- Three equal servo motors in a robot's elbow each need a pinion; one design should serve all three. That makes 4,500 a year.
- Datum: the motor's mounting face; sizes run out along the shaft.
- Motor shaft: 11 across, ending at 40, with a 3 mm key. The motor's bearings must not take a pressing force.
- Two motors drive wheels that lie at 14 to 26, the third a wheel at 28 to 40.
- Wheels, module 1.25: one of 79 teeth at a centre distance of 60, two of 59 teeth at 47.5.
- Beside each 59-tooth wheel, in the other plane, the second one turns on the same axis. Its tips come within 9.4 of the motor's axis.
- Peak torque 4.2 Nm, up to 6,000 rpm, in oil.

Both centre distances give the same answer: 2 × 60 / 1.25 - 79 = 17 and 2 × 47.5 / 1.25 - 59 = 17 teeth.

The two gear planes together span 26 mm. So I make the pinion 26 long, with 12 of teeth at one end and a plain hub of 14. Fitted one way round it meshes in the near plane; turned end for end, in the far one. One part then serves all three motors.

The hub is 17.5 across and clears the neighbouring wheel's tips by 0.6. The keyway leaves about 1.7 of wall at its corners. A tooth stands over it, where the metal is thickest.

At 4.2 Nm the teeth carry about 400 N, which is light for a 12 mm face. Hardened 16MnCr5 is there for wear at 6,000 rpm.

The blank is turned, broached for the key, hobbed with a tooth set over the keyway, case-hardened and ground in the bore. Warmed, it slips onto the shaft without force.

The model, in CadQuery:

```python
"""Wrist motor pinion. z = 0 is its toothed end: 14 from the motor's face when it meshes in the near plane, 40 when it is turned end for end."""

import math
import cadquery as cq


def polar(r, angle):
    return (r * math.cos(math.radians(angle)), r * math.sin(math.radians(angle)))


SHAFT = 11
KEY_PROUD = 0.4
MODULE = 1.25
TEETH = 17
BACKLASH = 0.08
FACE = 12
KEY = 3
LENGTH = 26
HUB = 17.5
EDGE = 0.4


def flank(m, z):
    """(radius, half angle in degrees) from root to tip of an involute tooth."""
    a = math.radians(20)
    base, root, tip = m * z / 2 * math.cos(a), m * (z / 2 - 1.25), m * (z / 2 + 1)
    half = (math.pi / 2 - BACKLASH / m) / z + math.tan(a) - a
    radii = [base + (tip - base) * f for f in (0, 0.45, 1)]
    rolls = [math.acos(min(1, base / r)) for r in radii]
    curve = [(r, math.degrees(half - math.tan(t) + t)) for r, t in zip(radii, rolls)]
    return [(root, curve[0][1])] + curve


def gear_outline(m, z):
    step = 360 / z
    outline = cq.Workplane("XY")
    for k in range(z):
        rise, fall = ([polar(r, k * step + s * half) for r, half in flank(m, z)] for s in (-1, 1))
        outline = outline.lineTo(*rise[0]) if k else outline.moveTo(*rise[0])
        outline = (
            outline.lineTo(*rise[1])
            .threePointArc(rise[2], rise[3])
            .lineTo(*fall[3])
            .threePointArc(fall[2], fall[1])
            .lineTo(*fall[0])
        )
    return outline.close()


tip, hub, bore = MODULE * (TEETH + 2) / 2, HUB / 2, SHAFT / 2

# The corners (radius, z) of the turned blank, with its standing edges chamfered.
blank = (
    cq.Workplane("XZ")
    .polyline([
        (tip - EDGE, 0), (tip, EDGE), (tip, FACE - EDGE), (tip - EDGE, FACE),
        (hub, FACE), (hub, LENGTH - EDGE), (hub - EDGE, LENGTH),
        (bore + EDGE, LENGTH), (bore, LENGTH - EDGE), (bore, EDGE), (bore + EDGE, 0),
    ])
    .close()
    .revolve(360, (0, 0, 0), (0, 1, 0))
)

gaps = cq.Workplane("XY").circle(tip + 2).extrude(FACE).cut(gear_outline(MODULE, TEETH).extrude(FACE))

reach = bore + KEY_PROUD * KEY + 0.2
keyway = cq.Workplane("XY").box(reach, KEY, LENGTH, centered=(False, True, False))

result = blank.cut(gaps).cut(keyway)
```
